A gas purifier's base needs a sliding valve pin that pierces the cartridge's 0.1 mm PTFE film without cutting a loose piece, passes 8 L/min of dry carrier gas, and shuts against 15 bar from below when the cartridge comes off. Heights count up from the lower end of its 4 mm guide, 3.5 mm long; below that end a 60° cone widens to 6.6 mm and meets an 8 mm chamber, a 3 x 1.5 FKM ring carried by the pin shuts in the cone, and a spring on the guide's top lifts the pin with 6 to 9 N through a DIN 6799 3.2 clip, 0.6 mm thick. With the valve open by 1.6 mm, the cartridge holds the clip's top at 10.3 mm, its film lies at 11.8 mm behind a 4.5 mm hole, and a filter follows at 16.5 mm; 10,000 pins a year work at 5 to 40 °C.

One pin must pierce, carry gas and close a seat. I turn it from 316 stainless bar, which suits dry gas and takes a ground edge.

The 3.92 mm stem has 0.08 mm of play in its guide. A 7.3 mm flange stops on the cone's 6.6 mm rim and leaves gas 0.35 mm all round in the chamber. The ring sits in a 1.6 mm wide neck. Above it, a 4.5 mm collar pulls it out of the cone up to about 7 bar, an estimate still to be tested; when shut, the cone is 4.64 mm wide there. That is 8 bar short of the line's 15: above 7 bar the ring may stay in the cone and block the gas. The cone leaves the collar only 0.07 mm all round, so one large enough to cure this does not fit. Unless a test shows more, the supply must be shut and the lines on both sides let down below 7 bar while the old cartridge is still on, since the shut inlet valve traps the gas in its line; the supply is opened again only when the new cartridge is on. Whether this rule will do, or the seat must change, is for the lead engineer to choose. The 1.5 mm cross hole lies above the ring, so the shut ring cuts it off.

Three ground faces meet in a central point, 3.8 mm beyond the film's underside and 0.9 mm short of the filter. Their edges are meant to slit the film rather than punch out a disc. So the bore opens in a face, 0.07 mm clear of the edges. On an edge, its mouth would take that edge away from 0.23 to 1.61 mm off the axis, and leave a second sharp tip outside it that can cut a piece loose; in the face but 0.1 mm nearer the axis, it would still nick two edges. The bore leaves 0.4 mm of wall at the clip groove. The mouth's lower rim would be a sharp 36° edge, so it is rounded by 0.1 mm after grinding, less towards its sides. Trial piercings must still leave no loose piece. The 1.5 mm bore opens beside the point and slants 6°; parallel to the axis, it would break into the clip groove. It is drilled in a jig before grinding, while the end is flat.

The model, in OpenSCAD:

```openscad
// Valve pin.

$fn = 96;
eps = 0.01;

NOSE_H = 9.3;
GUIDE_D = 4;
// the seat ring shuts in this cone, and the poppet stops on its rim
SEAT_D = 6.6;
SEAT_ANGLE = 30;
SEAT_Z = (GUIDE_D - SEAT_D) / 2 / tan(SEAT_ANGLE);
STROKE = 1.6;
OVERTRAVEL = 0.4;
STEM_D = 3.92;
POPPET_D = 7.3;
POPPET_H = 1.5;
NECK_D = 3.1;
NECK_W = 1.6;
POPPET_Z = SEAT_Z - STROKE;
// this collar draws the seat ring out of the cone, up to about 7 bar of line pressure
KEEPER_D = 4.5;
KEEPER_LAND = 0.1;
KEEPER_Z = POPPET_Z + NECK_W + KEEPER_LAND;
KEEPER_TOP = KEEPER_Z + (KEEPER_D - STEM_D) / 2;
// DIN 6799 3.2
CLIP_Z = NOSE_H + OVERTRAVEL;
CLIP_T = 0.6;
CLIP_GROOVE_D = 3.2;
CLIP_GROOVE_W = 0.65;
// a centred point with three cutting edges
POINT_Z = 15.6;
POINT_ANGLE = 30;
FACETS = [0, 120, 240];
// it opens beside the point, in the face at +x and clear of the edges
PIN_BORE_D = 1.5;
PIN_BORE_X = 1;
PIN_BORE_TILT = 6;
PIN_BORE_L = 16.2;
// rounds the lower rim of the bore's mouth, which would cut the film
RIM_R = 0.1;
SIDE_HOLE_D = 1.5;
SIDE_HOLE_Z = -0.7;
SOCKET_H = CLIP_Z + CLIP_T;

// A solid of revolution about z, from [diameter, height] corners.
module turned(outline) {
    rotate_extrude()
        polygon([for (p = outline) [p[0] / 2, p[1]]]);
}

function drill_point(d) = d / 2 / tan(59);

// A blind hole down from z = 0, with the drill's point.
module drilled(d, depth) {
    turned([[0, 0], [d, 0], [d, -depth], [0, -depth - drill_point(d)]]);
}

// The stem with its poppet, neck, keeper and clip groove.
module body() {
    turned([
        [0, POPPET_Z - POPPET_H],
        [POPPET_D, POPPET_Z - POPPET_H],
        [POPPET_D, POPPET_Z],
        [NECK_D, POPPET_Z],
        [NECK_D, POPPET_Z + NECK_W],
        [KEEPER_D, POPPET_Z + NECK_W],
        [KEEPER_D, KEEPER_Z],
        [STEM_D, KEEPER_TOP],
        [STEM_D, SOCKET_H - CLIP_GROOVE_W],
        [CLIP_GROOVE_D, SOCKET_H - CLIP_GROOVE_W],
        [CLIP_GROOVE_D, SOCKET_H],
        [STEM_D, SOCKET_H],
        [STEM_D, POINT_Z + eps],
        [0, POINT_Z + eps]
    ]);
}

// All that lies above one facet of the point.
module facet_cut(facet) {
    size = 4 * STEM_D;
    translate([0, 0, POINT_Z])
        rotate([0, 90 - POINT_ANGLE, facet])
            translate([-size / 2, -size / 2, 0])
                cube(size);
}

// The bore's mouth, moved down the face at +x to one point of the rim's rounding.
module rim_slice(angle) {
    wedge = POINT_ANGLE + PIN_BORE_TILT; // between the face and the bore's wall
    mouth_x = PIN_BORE_X * cos(PIN_BORE_TILT) / sin(wedge);
    translate([mouth_x + RIM_R / tan(wedge / 2) - RIM_R * sin(angle), 0, RIM_R * (cos(angle) - 1)])
        linear_extrude(height = eps)
            scale([1 / sin(wedge), 1])
                circle(d = PIN_BORE_D);
}

// All that the rounding takes off the mouth's lower rim.
module rim_cut() {
    translate([0, 0, POINT_Z])
        rotate([0, 90 - POINT_ANGLE, 0])
            for (angle = [0 : 30 : 90])
                hull() {
                    rim_slice(angle);
                    rim_slice(angle + 30);
                }
}

difference() {
    body();

    translate([PIN_BORE_X, 0, POINT_Z])
        rotate([0, PIN_BORE_TILT, 0])
            drilled(PIN_BORE_D, PIN_BORE_L);

    translate([0, 0, SIDE_HOLE_Z])
        rotate([0, 90, 0])
            cylinder(d = SIDE_HOLE_D, h = POPPET_D, center = true);

    // The edges are to slit the film and fold it aside; the bore opens between two of them.
    for (facet = FACETS)
        facet_cut(facet);

    rim_cut();
}
```
